Four idle rollers on upright posts keep a pallet shuttle centred between the webs of its steel rails, and 600 are made a year. Each turns on two ball bearings of 15 × 35 × 11 mm on a post that offers 24 mm between its shoulder and the clamping washer, with a 34 mm base disc 2 mm below that shoulder. The rail's web stands 33 from the roller's axis when the shuttle is centred, and 4 to 6 mm of play is wanted there; on the other side a bracket's upright leg is 32 away. Allow a side load of 1.7 kN, a tenth of the laden weight, in a dry store where rails are harder to replace than rollers.

Play decides the diameter: a roller of 56 leaves 5 to the web and 4 to the bracket's leg. Its height is the post's full 24, which keeps it 2 clear of the base disc and brings a bearing flush with each face.

The two seats are 34.99, a light press for the outer rings, and 11 deep. Between them a land 2 thick, bored to 30, gives both bearings a shoulder and keeps them apart. The rim around the seats is 10.5 thick, so 1.7 kN on the web does not squeeze the bearings noticeably.

The material is C45, left soft, because a hardened roller would wear the rail more. It is turned and bored in two chuckings and blackened. Lead-ins of 0.5 help the bearings start straight, and the outer edges have chamfers of 2.

CAD program (CadQuery, mm):

```python
"""Guide roller."""

import cadquery as cq

SIDE_ROLLER_D = 56
SIDE_ROLLER_H = 24
SIDE_ROLLER_WAIST = 30
SIDE_SEAT_D = 34.99
SMALL_BEARING = (15, 35, 11)  # 6202-2RS


def bearing_bore(seat, waist, width, length):
    """A bore from z = length down to 0, with a bearing seat and a lead-in at each end."""
    r, w = seat / 2, waist / 2
    return [(r + 0.5, length), (r, length - 0.5), (r, length - width), (w, length - width), (w, width), (r, width), (r, 0.5), (r + 0.5, 0)]


def side_roller_outline():
    r = SIDE_ROLLER_D / 2
    return [(r - 2, SIDE_ROLLER_H), (r, SIDE_ROLLER_H - 2), (r, 2), (r - 2, 0)]


roller = (
    cq.Workplane("XZ")
    .polyline(side_roller_outline() + bearing_bore(SIDE_SEAT_D, SIDE_ROLLER_WAIST, SMALL_BEARING[2], SIDE_ROLLER_H)[::-1])
    .close()
    .revolve(360, (0, 0, 0), (0, 1, 0))
)

result = roller
```
